The back of a servo motor on a palletizing robot's wrist is open, and needs a cover that keeps out hose water, and also dust and a short dip under a metre of water, which is IP67. Measured from the motor's back face, the resolver and shaft end stand 14 mm proud inside a 98 mm opening; the housing is 124 mm square with its corners notched from 43 mm out, and has four M5 threads, 14 mm deep, in a 67 x 104 mm rectangle about the axis. The cover carries no load beyond knocks from bags, and 400 are needed a year.

The cover has to clear 14 mm of resolver, seal on a flat face and survive knocks. I sand-cast it in A356, because 400 a year won't pay for a die. It stands 28 mm high, with a round room 98 mm wide at the rim and 23 mm deep, which leaves a 5 mm roof.

The rim is faced and takes an O-ring of 3 mm cord in a groove 2.3 mm deep, so the cord is squeezed by 0.7 mm. The groove's middle diameter is 108 mm, which keeps it outside the opening and inside the screws. The metal round the room stays solid, so the four screws pass through full columns. Their heads sit in 10 mm counterbores, 7 mm deep, and M5 x 30 screws reach 9 mm into the motor. The outside has 2° of draft. A 64 mm wide block stands 20 mm out on one side.

The part in build123d (millimetres):

```python
"""Wrist motor cover."""

import functools
import math
from collections import namedtuple
from build123d import *

STOCK = 3  # machining stock on cast faces
DRAFT = 1.5
LEAD_IN = 0.8
PITCH = {3: 0.5, 4: 0.7, 5: 0.8, 6: 1, 8: 1.25, 10: 1.5, 12: 1.75, 16: 2, 24: 3}
CLEAR = {3: 3.4, 4: 4.5, 5: 5.5, 6: 6.6, 8: 9, 10: 11, 12: 13.5, 16: 17.5, 24: 25}
GROOVE_W = 4
GROOVE_DEPTH = 2.3
O_RINGS = {"Drain": 18, "Sleeve": 123, "Output": 277, "Cover": 411, "Main motor": 153, "Wrist motor": 88, "Main motor cover": 172, "Wrist motor cover": 108}  # middle diameters
Motor = namedtuple("Motor", "side length cover flange spigot circle thread shaft stub socket key centre_screw rotor stator stack bearing seal")
MAIN_MOTOR = Motor(190, 195, 40, 18, 180, 215, 12, 40, 40, (25, 60), (8, 7, 50, 4), 10, 110, 168, (42, 128), (68, 15), (62, 7))
WRIST_MOTOR = Motor(124, 150, 28, 12, 110, 145, 8, 25, 14, (16, 34), (5, 5, 28, 3), 5, 66, 108, (34, 96), (47, 12), (35, 6))


def polar(r, angle):
    return r * math.cos(math.radians(angle)), r * math.sin(math.radians(angle))


def grid(length, width, about=(0, 0)):
    return [(about[0] + i * length / 2, about[1] + j * width / 2) for i, j in ((-1, -1), (1, -1), (1, 1), (-1, 1))]


def at_z(points, z):
    return [(x, y, z) for x, y in points]


def belt(wheels, inset=0):
    """The outline that a belt takes anticlockwise round circles (x, y, r); it passes inside those with a negative r."""
    wheels = [(Vector(x, y), r - inset) for x, y, r in wheels]
    ways = [math.degrees(math.atan2((b - a).Y, (b - a).X) - math.acos((r - s) / (b - a).length)) for (a, r), (b, s) in zip(wheels, wheels[1:] + wheels[:1])]
    edges = []
    for k, (centre, r) in enumerate(wheels):
        turn = (ways[k] - ways[k - 1]) % 360 - (360 if r < 0 else 0)
        arc = [centre + Vector(polar(r, ways[k - 1] + turn * share)) for share in (0, 0.5, 1)]
        following, s = wheels[(k + 1) % len(wheels)]
        edges += [Edge.make_three_point_arc(*arc), Edge.make_line(arc[2], following + Vector(polar(s, ways[k])))]
    return Face(Wire(edges))


def corners(points):
    """The circles that round the corners (x, y, r) of an anticlockwise polygon."""
    wheels = []
    for k, (x, y, r) in enumerate(points):
        back, on = ((Vector(p[:2]) - Vector(x, y)).normalized() for p in (points[k - 1], points[(k + 1) % len(points)]))
        centre = Vector(x, y) + (back + on).normalized() * (r / math.sin(math.acos(back.dot(on)) / 2))
        wheels.append((centre.X, centre.Y, math.copysign(r, on.cross(back).Z)))
    return wheels


def oblong(x0, x1, y0, y1, r):
    return corners([(x0, y0, r), (x1, y0, r), (x1, y1, r), (x0, y1, r)])


def plate(wheels, start, end, edge=0, draft=DRAFT, inset=0, along="Z"):
    """An outline extruded from start to end along an axis, with draft and a rounded far edge. Along Y it is drawn in X and Z, along X in Y and Z."""
    plane, way = {"X": (Plane.YZ, 1), "Y": (Plane.XZ, -1), "Z": (Plane.XY, 1)}[along]
    with BuildPart() as body:
        extrude(belt(wheels, inset), abs(end - start), dir=(0, 0, 1), taper=draft)
        if edge:
            fillet(body.faces().sort_by(Axis.Z)[-1].edges(), edge)
    solid = body.solid() if way * (end - start) > 0 else body.solid().mirror(Plane.XY)
    return plane.offset(way * start) * solid


def turned(profile):
    """A solid about Z through the points (r, z); a third number rounds that corner."""
    with BuildPart() as body:
        with BuildSketch(Plane.XZ) as section:
            with BuildLine():
                Polyline(*[p[:2] for p in profile], close=True)
            make_face()
            for p in profile:
                if len(p) == 3:
                    fillet(section.vertices().sort_by_distance((*p[:2], 0))[0], p[2])
        revolve(axis=Axis.Z)
    return body.solid()


def ring(inner, outer, z0, z1):
    return turned([(inner, z0), (outer, z0), (outer, z1), (inner, z1)])


WAYS = {"+X": (1, 0, 0), "-X": (-1, 0, 0), "+Y": (0, 1, 0), "-Y": (0, -1, 0), "+Z": (0, 0, 1), "-Z": (0, 0, -1)}


def facing(way, at=(0, 0, 0)):
    """The place whose Z points that way; its X stays X, or is Y."""
    return Plane(at, x_dir=(0, 1, 0) if "X" in way else (1, 0, 0), z_dir=WAYS[way]).location


Land = namedtuple("Land", "points d inner", defaults=[0])  # round flat face
Flat = namedtuple("Flat", "points length width depth r rim", defaults=[0, 11, 0])  # oblong flat face or pocket; rim: its width round a hollow
Bore = namedtuple("Bore", "points d depth cored fit lead", defaults=[0, True, True])  # cored: the hole that is there before; lead: a fit's lead-in
Paired = namedtuple("Paired", "points d depth span last")  # one of two bores that are finished in line, in one pass over their span, once the last is roughed
Funnel = namedtuple("Funnel", "points d depth")  # leads an O-ring into a bore
Spigot = namedtuple("Spigot", "points d depth outside")
Groove = namedtuple("Groove", "points d")  # for an O-ring; d is its middle
Recess = namedtuple("Recess", "points d depth width bore")  # for a circlip
Spotface = namedtuple("Spotface", "points d")
Drilled = namedtuple("Drilled", "points d depth")
Tapped = namedtuple("Tapped", "points d depth pitch", defaults=[0])
HEADROOM = 16  # what a flat face clears above itself
POINT = math.tan(math.radians(20))  # of a 140 degree drill
FUNNEL_ANGLE = 20


def tap_drill(cut):
    """Diameter and depth of the hole under a thread."""
    pitch = cut.pitch or PITCH[cut.d]
    return round(cut.d - pitch, 2), cut.depth + 3 * pitch


def removed(cut):
    """The metal that one feature takes away."""
    if isinstance(cut, Flat):
        return plate(oblong(-cut.length / 2, cut.length / 2, -cut.width / 2, cut.width / 2, cut.r), -cut.depth, HEADROOM, draft=0)
    r = cut.d / 2
    if isinstance(cut, Land):
        return ring(cut.inner / 2, r, 0, HEADROOM)
    if isinstance(cut, Spotface):
        return ring(0, r, 0, HEADROOM)
    if isinstance(cut, Groove):
        return ring(r - GROOVE_W / 2, r + GROOVE_W / 2, -GROOVE_DEPTH, 0)
    if isinstance(cut, Recess):
        return ring(0, r, -cut.depth, cut.width - cut.depth)
    if isinstance(cut, Spigot):
        return turned([(r - LEAD_IN, 0), (r, -LEAD_IN), (r, -cut.depth), (cut.outside / 2, -cut.depth), (cut.outside / 2, 0)])
    if isinstance(cut, Funnel):
        return turned([(0, 0), (0, -cut.depth), (r, -cut.depth), (r + cut.depth * math.tan(math.radians(FUNNEL_ANGLE)), 0)])
    if isinstance(cut, (Bore, Paired)):
        mouth = [(r, -LEAD_IN), (r + LEAD_IN, 0)] if isinstance(cut, Paired) or cut.fit and cut.lead else [(r, 0)]
        return turned([(0, 0), (0, -cut.depth), (r, -cut.depth), *mouth])
    if isinstance(cut, Drilled):
        return turned([(0, 1), (0, -cut.depth - r * POINT), (r, -cut.depth), (r, 1)])
    d, deep = tap_drill(cut) if isinstance(cut, Tapped) else (cut.d - 0.3, cut.depth + 2)
    return turned([(0, 1), (0, -deep - d / 2 * POINT), (d / 2, -deep), (d / 2, -cut.depth), (r, -cut.depth), (r, 1)])


def machine(cuts):
    """Cuts the listed features out of the part that is being built."""
    tools = [(way, cut.points, removed(cut)) for way, features in cuts.items() for cut in features]
    add([facing(way, p) * tool for way, points, tool in tools for p in points], mode=Mode.SUBTRACT)


COVER_RINGS = {MAIN_MOTOR: O_RINGS["Main motor cover"], WRIST_MOTOR: O_RINGS["Wrist motor cover"]}
COVER_BOX = 20  # how far a block stands out from the wrist motor's cover, on its -X side


def cover_screws(motor):
    return grid(round(0.54 * motor.side), round(0.84 * motor.side))


def octagon(side, bevel, r):
    h = side / 2
    quarter = [(h, h - bevel), (h - bevel, h)]
    return corners([(x * c - y * s, x * s + y * c, r) for c, s in ((1, 0), (0, 1), (-1, 0), (0, -1)) for x, y in quarter])


@functools.cache
def motor_cover_body(motor):
    room = COVER_RINGS[motor] / 2 - 5
    with BuildPart() as body:
        add(plate(octagon(motor.side, round(motor.side / 6), 16), -STOCK, motor.cover, 6, draft=2))
        if motor is WRIST_MOTOR:
            add(plate(oblong(-motor.side / 2 - COVER_BOX, 0, -32, 32, 8), -STOCK, motor.cover - 3, 5, draft=2))
        add(turned([(0, -STOCK), (room, -STOCK), (room - 1.5, motor.cover - 5, 3), (0, motor.cover - 5)]), mode=Mode.SUBTRACT)
    return body.part


MOTOR_COVER_SEAT = 21


def motor_cover_cuts(motor):
    box = COVER_BOX if motor is WRIST_MOTOR else 0
    return {"-Z": [Flat([(-box / 2, 0, 0)], motor.side + box + 8, motor.side + 8), Groove([(0, 0, 0)], COVER_RINGS[motor]), Drilled(at_z(cover_screws(motor), 0), CLEAR[5], MOTOR_COVER_SEAT + 2)],
            "+Z": [Bore(at_z(cover_screws(motor), motor.cover), 10, motor.cover - MOTOR_COVER_SEAT, fit=False)]}


body = motor_cover_body(WRIST_MOTOR)
hollows = []
cuts = motor_cover_cuts(WRIST_MOTOR)

with BuildPart() as piece:
    add(body)
    if hollows:
        add(list(hollows), mode=Mode.SUBTRACT)
    machine(cuts)

result = piece.part
```
